Our loader's steel pressure tubes end in 37 degree flares with 1-1/16-12 UN nuts. The coupler block they feed has ISO 6149-1 ports, M22x1.5. Design the fitting between them. A damaged flare seat must not scrap the block, so the fitting has to be replaceable with a spanner.

From the port's face, the thread is full to 16.5 mm deep and the hole ends at 19 mm. The mouth has a sealing cone, 23.8 mm across and 2.4 mm deep, for a 19.3 x 2.2 mm O-ring. Behind the port the block's passage is 12.5 mm. The face round the port is 46 mm across, and the fitting may stand out 45 mm from it.

Working pressure is 350 bar at up to 100 l/min of mineral oil, from -25 to +100 °C, with mud and road salt outside. Each block takes two, which makes 8,000 a year.

Both ends follow standards, so the design work lies in the bore and the walls between them. The fitting is turned and threaded from C45 bar, its hexagon is milled, and zinc protects it from salt.

- **Stud:** M22x1.5 and 15 mm long, it stays within the 16.5 mm of full thread. A 19.7 mm neck under the shoulder holds the O-ring.
- **Bore:** 12.5 mm through the stud, like the block's passage; 123 mm² gives 13.6 m/s at 100 l/min. Inside the hexagon it tapers out to the flare end's 15.5 mm, without a step.
- **Neck strength:** pressure over the 23.8 mm sealing cone pushes outward with 445 × 35 = 15.6 kN. The neck's 182 mm² sees 86 MPa from it, before tightening.
- **Flare end:** a 37 degree cone, from 16.9 to 23.8 mm, ahead of the 1-1/16-12 thread.
- **Hexagon:** 30 mm across flats and 6.5 mm thick; its 34 mm corners stay on the port's face.

The fitting stands out 28.4 mm.

CAD program (OpenSCAD, mm):

```openscad
// Adapter.

$fn = 96;

FEED_D = 12.5;
PORT_THREAD = 22;
BREAK = 0.3;
STUD_NECK = -3;  // ISO 6149-2
STUD_END = -15;
STUD_CHAMFER = 1;
STUD_GROOVE = 19.7;
ADAPTER_AF = 30;
ADAPTER_CORNERS = 34;
ADAPTER_HEX = 6.5;
FLARE_TIP = ADAPTER_HEX + 21.9;
FLARE_TIP_D = 16.9;
FLARE_D = 23.8;
FLARE_BORE = 15.5;
FLARE_ANGLE = 37;
FLARE_THREAD = 26.99;
FLARE_RELIEF = 23.8;
thread_front = FLARE_TIP - 6.5;
thread_back = 9.7;
cone = (FLARE_D - FLARE_TIP_D) / 2 / tan(FLARE_ANGLE);
eps = 1;

// Revolves an outline of [diameter, z] corners about z.
module turned(outline)
    rotate_extrude()
        polygon([for (p = outline) [p[0] / 2, p[1]]]);

// Hexagonal bar with corners on the x axis.
module hex_bar(across, back, front)
    translate([0, 0, back])
        cylinder(r = across / 2 / cos(30), h = front - back, $fn = 6);

intersection() {
    turned([
        // flare end
        [FLARE_BORE, FLARE_TIP],
        [FLARE_TIP_D, FLARE_TIP],
        [FLARE_D, FLARE_TIP - cone],
        [FLARE_D, thread_front],
        [FLARE_THREAD, thread_front - 1.6],
        [FLARE_THREAD, thread_back],
        [FLARE_RELIEF, thread_back],
        [FLARE_RELIEF, ADAPTER_HEX],
        // hexagon
        [ADAPTER_AF - 1, ADAPTER_HEX],
        [ADAPTER_CORNERS, ADAPTER_HEX - 1.2],
        [ADAPTER_CORNERS, BREAK],
        [ADAPTER_CORNERS - 2 * BREAK, 0],
        // stud end
        [STUD_GROOVE, 0],
        [STUD_GROOVE, STUD_NECK],
        [PORT_THREAD, STUD_NECK],
        [PORT_THREAD, STUD_END + STUD_CHAMFER],
        [PORT_THREAD - 2 * STUD_CHAMFER, STUD_END],
        // bore
        [FEED_D, STUD_END],
        [FEED_D, 0],
        [FLARE_BORE, ADAPTER_HEX]
    ]);
    hex_bar(ADAPTER_AF, STUD_END - eps, FLARE_TIP + eps);
}
```
